- Keeps neighbouring rollers apart in a crossed roller bearing, so that they don't rub. One goes between each two rollers: 48 per bearing, 240,000 a year.
- Rollers: 48, each 3 mm across and 2.9 mm long, centred every 7.5° on a 62.5 mm circle. Neighbours' axes are crossed at 90°.
- Channel: square, 3.0 mm between opposite faces, standing on its corner. The spacer must not tumble in it, and may go in either way round.
- It enters through a 5 mm hole.
- The last roller needs 0.4 mm of free length left in the full row.
- The output turns at 40 rpm; the spacer carries only the push of the row.
- Runs in grease, indoors.

At 240,000 a year this is a moulded part. Acetal slides well on steel in grease.

The block is 2.8 mm square, 0.1 mm clear of each channel face, and 1.4 mm long. Its diagonal, √(2.8² + 1.4²) = 3.1 mm, is more than the 3.0 mm channel, so it can't tumble. Each end has a saddle of 1.6 mm radius for a roller of 1.5 mm radius, and the two are crossed like the rollers. They are crowned, because the gap between rollers narrows toward the bearing's centre.

The web between the saddles sets the free length. At 1.03 mm the row keeps an estimated 2.2 mm. A scatter of 0.035 mm on all 48 takes 1.7 mm, which still leaves 0.5 mm for the last roller.

One corner is cut back to 1.3 mm from the middle for the gate, so its stub stands free of the channel whichever way the spacer goes in. A 1 mm hole holds grease.

The part in CadQuery (millimetres):

```python
"""Spacer."""

import cadquery as cq

spacer_side = 2.8
spacer_length = 1.4
spacer_web = 1.03  # leaves the row room for the last roller, for moulding scatter and for heat
saddle_r = 1.6
saddle_crown_r = 6
spacer_corner = 0.5
spacer_hole_d = 1
spacer_turn = 45  # its diagonal lies along its own x
spacer_gate_flat = 1.3  # from its middle

# A block too long to tumble in the raceway, with two crossed saddles and a hole that holds grease.
# The saddles are crowned, as the rollers' axes close in toward the middle of the bearing
reach = saddle_crown_r - spacer_web / 2
block = (
    cq.Workplane("XY")
    .box(spacer_side, spacer_side, spacer_length)
    .edges("|Z")
    .fillet(spacer_corner)
    .faces(">Z")
    .workplane(origin=(0, 0, 0))
    .hole(spacer_hole_d)
    .rotate((0, 0, 0), (0, 0, 1), spacer_turn)
)

# One corner is cut back for the gate, whose vestige then stands free in any corner of the raceway
gate = (
    cq.Workplane("XY")
    .box(spacer_side, spacer_side, 2 * spacer_length, centered=(False, True, True))
    .translate((spacer_gate_flat, 0, 0))
)

ring_r = saddle_crown_r + saddle_r
upper_saddle = (
    cq.Workplane("XZ")
    .center(0, -reach)
    .moveTo(0, -ring_r)
    .circle(saddle_r)
    .revolve(360, (0, 0), (1, 0))
    .rotate((0, 0, 0), (0, 0, 1), spacer_turn)
)
lower_saddle = (
    cq.Workplane("YZ")
    .center(0, reach)
    .moveTo(0, ring_r)
    .circle(saddle_r)
    .revolve(360, (0, 0), (1, 0))
    .rotate((0, 0, 0), (0, 0, 1), spacer_turn)
)

result = block.cut(gate).cut(upper_saddle).cut(lower_saddle)
```
